The squeegee of a floor scrubber is carried by a flat 5 mm steel plate that must tilt slightly, to set the pitch of its blades. It tilts on two M8 screws, one at each side, which clamp it once set. Your part joins plate and screw.

Taking the plate's top face as datum, the screw's axis is 27 mm above it and lies level. The screw comes from outside with a 16 mm washer, passes through your part, and is threaded into an upright whose outer face your part lies against. The upright ends 5 mm above the plate.

When the steering swings the squeegee against a wall, up to 1,300 N act along the screw's axis, perhaps all on one side. It works in dirty water. 600 a year.

A flat eye standing on the plate does this. It is laser cut from 6 mm S235, welded along both sides of its foot with fillets 3 mm high, and painted with the plate, since bare steel would rust in the dirty water. The side load sets the thickness: 1,300 N × 27 mm = 35 N m across the foot, which is 42 mm wide. At 6 mm that gives 139 MPa; at 4 mm it would be 313, above the steel's 235. The two welds take the same 35 N m as a pair, 6 mm apart: 5,850 N on each throat of 42 × 2.1 mm, or 66 MPa. One alone would tear. The inner one lies under the upright, with 2 mm left for the tilt.

The sides spread from 32 mm at the screw to those 42 mm at the foot, where the bending is greatest. The head is round, with a 16 mm radius, so the washer lies wholly on it. The hole is 9 mm, so the screw passes freely and the lug can turn about it while the pitch is set.

The part in CadQuery (millimetres):

```python
"""Camber lug. The origin is on the screw's axis, midway through the thickness; the plate's top face is at z = -27."""

import cadquery as cq

CLEAR = {3: 3.4, 4: 4.5, 5: 5.5, 6: 6.6, 8: 9, 10: 11, 12: 13.5}  # clearance holes, ISO 273 medium
LUG_T = 6
LUG_R = 13
BEAM_Z = 66
CARRIER_T = 5
CAMBER_Z = 98

height = CAMBER_Z - BEAM_Z - CARRIER_T
thickness = LUG_T
hole = CLEAR[8]

eye = (
    cq.Workplane("XZ")
    .moveTo(-LUG_R - 3, 0)
    .lineTo(-LUG_R - 8, -height)
    .lineTo(LUG_R + 8, -height)
    .lineTo(LUG_R + 3, 0)
    .threePointArc((0, LUG_R + 3), (-LUG_R - 3, 0))
    .close()
    .moveTo(0, 0)
    .circle(hole / 2)
    .extrude(thickness / 2, both=True)
)

result = eye
```
